Two batteries stand under the top plate of a cargo drone, and their balance sockets are reached through an opening in it. The opening needs a cover.

- Datum: the middle of the plate, x across, y fore and aft.
- The opening is a circle of 186 mm, crossed by a bar 22 mm wide along x.
- M4 threads are set in the plate at (0, 0), (±68, 0) and (±77.8, ±124.5).
- The nearest other screw heads begin at y = ±177.
- The cover carries no flight load, only rotor wash and a resting hand.
- It must keep out splashes, and weigh under 250 g.
- It comes off for balancing, with one hex key.
- 60 a year.

With no load to carry, the cover can be the thinnest sheet that stays flat under a hand. I use 1 mm 6061, laser-cut and anodised. It weighs about 190 g.

The outline is an octagon, 276 mm wide and 284 mm long, its corners rounded to 20 mm. That takes in the outer screws with about 15 mm of metal beyond their holes, ends 35 mm short of the next screw heads, and laps at least 45 mm over the rim of the opening. The wide lap sheds splashes without a gasket.

Seven 4.5 mm holes match the threads. Three of them lie on the bar across the opening, so the sheet is held down in the middle as well and does not drum in the rotor wash. There are no bends or flanges: the plate below is flat, and a flat cover needs only the laser.

The part in build123d (millimetres):

```python
"""Hatch."""

from collections import namedtuple
from functools import cache
from build123d import *

Z = Vector(0, 0, 1)
PITCH = {3: 0.5, 4: 0.7, 5: 0.8, 6: 1, 8: 1.25, 10: 1.5, 12: 1.75}
CLEAR = {3: 3.4, 4: 4.5, 5: 5.5, 6: 6.6, 8: 9}


def octagon(end, side):
    """Eight corners from the one on the rear edge and the one on the side edge."""
    (a, b), (c, d) = end, side
    return [(c, d), (a, b), (-a, b), (-c, d), (-c, -d), (-a, -b), (a, -b), (c, -d)]


def turned_by(point, angle):
    v = Vector(*point).rotate(Axis.Z, angle)
    return v.X, v.Y


SIDE_Z, DIAGONAL_Z = 1152, 1172
Arm = namedtuple("Arm", "name angle z blades hand")  # blades: their angle to x at rest; hand: 1 turns anticlockwise from above
ARMS = [Arm("right", 0, SIDE_Z, 40, -1), Arm("rear right", 45, DIAGONAL_Z, -20, 1), Arm("rear left", 135, DIAGONAL_Z, 20, -1),
        Arm("left", 180, SIDE_Z, -40, 1), Arm("front left", 225, DIAGONAL_Z, 38, -1), Arm("front right", 315, DIAGONAL_Z, -38, 1)]
HOUSING_BOLT = 33
HOUSING_BOLT_R = (143, 290)
INNER_BOLTS, OUTER_BOLTS = ([turned_by((r, s * HOUSING_BOLT), arm.angle) for arm in ARMS for s in (1, -1)] for r in HOUSING_BOLT_R)
STRIP_SCREWS = (-68, 0, 68)
HATCH_T = 1
HATCH_OUTLINE = octagon((92, 142), (138, 56))
HATCH_SCREWS = [(x, 0) for x in STRIP_SCREWS] + [bolt for bolt in INNER_BOLTS if abs(bolt[1]) > 100]


def drill_depth(hole):
    return hole.depth + 3 * PITCH[hole.d] if hole.kind == "tap" else hole.depth


def bores(holes):
    """What the holes take away. A blind thread has three pitches of core hole under it."""
    solids = []
    for hole in holes:
        plane = Plane(origin=Vector(hole.at) - Vector(hole.along), z_dir=hole.along)
        solids.append(Solid.make_cylinder(hole.d / 2, hole.depth + 1, plane))
        if hole.kind == "tap":
            solids[-1] += Solid.make_cylinder((hole.d - PITCH[hole.d]) / 2, drill_depth(hole) + 1, plane)
        if hole.sink:
            solids[-1] += Solid.make_cone(hole.sink / 2 + 1, 0, hole.sink / 2 + 1, plane)
    return solids


def plate(sketch, thickness, holes=()):
    with BuildPart() as piece:
        extrude(sketch, thickness, dir=Z)
        if holes:
            add(bores(holes), mode=Mode.SUBTRACT)
    return piece.part


def circles(*groups):
    """Round holes for a sketch, from (diameter, centres)."""
    return [Pos(x, y) * Face(Wire.make_circle(d / 2)) for d, centres in groups for x, y in centres]


def hatch_sketch():
    with BuildSketch() as hatch:
        Polygon(*HATCH_OUTLINE, align=None)
        fillet(hatch.vertices(), 20)
        add(circles((CLEAR[4], HATCH_SCREWS)), mode=Mode.SUBTRACT)
    return hatch.sketch


@cache
def make_hatch():
    return plate(hatch_sketch(), HATCH_T)


result = make_hatch()
```
